This shaft carries and turns the main rotor of a micro helicopter at up to 3,600 rpm, with a peak torque of 11 mN m. Heights count from the lower bearing's underside: two bearings of 2 mm bore and 2.5 mm width start at 0 and 14.5 mm; a gear's hub lies between −5.6 and 0 mm with a 0.8 mm cross pin at −4.3 mm; a collar sits at 17 to 20.2 mm; a plastic ball slides near 30 mm; and the rotor hub grips from 37.2 to 40.4 mm with a like pin at 38.9 mm. Both pins lie along the blades, both hubs have a flat 0.7 mm from the axis and square to the pin, a blade tip caught 93 mm out can push up with 1 N, and 50,000 are needed a year.

The caught blade bends the shaft with 93 N mm, or 93/0.785 = 118 MPa in the full 2 mm round. At the pin hole in the rotor hub, the flat and the hole leave only 0.26 of those 0.785 mm³; if the whole moment gets that far, it makes 93/0.26 = 358 MPa. That is easy for hardened steel, which yields above 1,000 MPa, but a crash brings more, and a bent mast shakes the whole machine. I therefore use stainless steel 420, hardened, which stays straight and needs no plating.

It is cut from wire to 46 mm. The two flats and the two 0.85 mm cross holes are made while it is soft; then it is hardened and ground, so that bearings and ball run on a true surface.

The flats, 5.4 and 3 mm long, stay at the ends. The lower one stops 0.2 mm short of the bearing, which keeps a full round seat. The holes are kept out of the free length: one lies below the lower bearing, the other inside the rotor hub. Chamfers of 0.2 mm lead the shaft into its bearings.

The part in OpenSCAD (millimetres):

```openscad
// Mast. Its lower end is at z = 0, 5.6 mm below the lower bearing's underside.
//
// MAST_Z, GEAR_PIN_Z and HUB_PIN_Z count from the ground, where that underside is at 20.2 mm.

$fn = 96;
eps = 0.01;

MAST_D = 2;
MAST_Z = 14.6;
MAST_LENGTH = 46;
MAST_FLAT = 0.7;
MAST_HOLE = 0.85;
MAST_CHAMFER = 0.2;
GEAR_FLAT_LENGTH = 5.4;
HUB_FLAT_LENGTH = 3;
GEAR_PIN_Z = 15.9;
HUB_PIN_Z = 59.1;

// A round bar on z = 0 with both ends chamfered.
module chamfered_bar(d, length, chamfer) {
    r = d / 2;
    rotate_extrude()
        polygon([
            [0, 0],
            [r - chamfer, 0],
            [r, chamfer],
            [r, length - chamfer],
            [r - chamfer, length],
            [0, length]
        ]);
}

// Removes everything beyond the flat from z0 to z1.
module flat_cut(z0, z1) {
    translate([MAST_FLAT, -MAST_D, z0])
        cube([MAST_D - MAST_FLAT, 2 * MAST_D, z1 - z0]);
}

module mast() {
    difference() {
        chamfered_bar(MAST_D, MAST_LENGTH, MAST_CHAMFER);

        // flats for the gear and the hub
        flat_cut(-eps, GEAR_FLAT_LENGTH);
        flat_cut(MAST_LENGTH - HUB_FLAT_LENGTH, MAST_LENGTH + eps);

        // pin holes
        for (z = [GEAR_PIN_Z - MAST_Z, HUB_PIN_Z - MAST_Z])
            translate([0, 0, z])
                rotate([0, 90, 0])
                    cylinder(d = MAST_HOLE, h = 2 * MAST_D, center = true);
    }
}

mast();
```
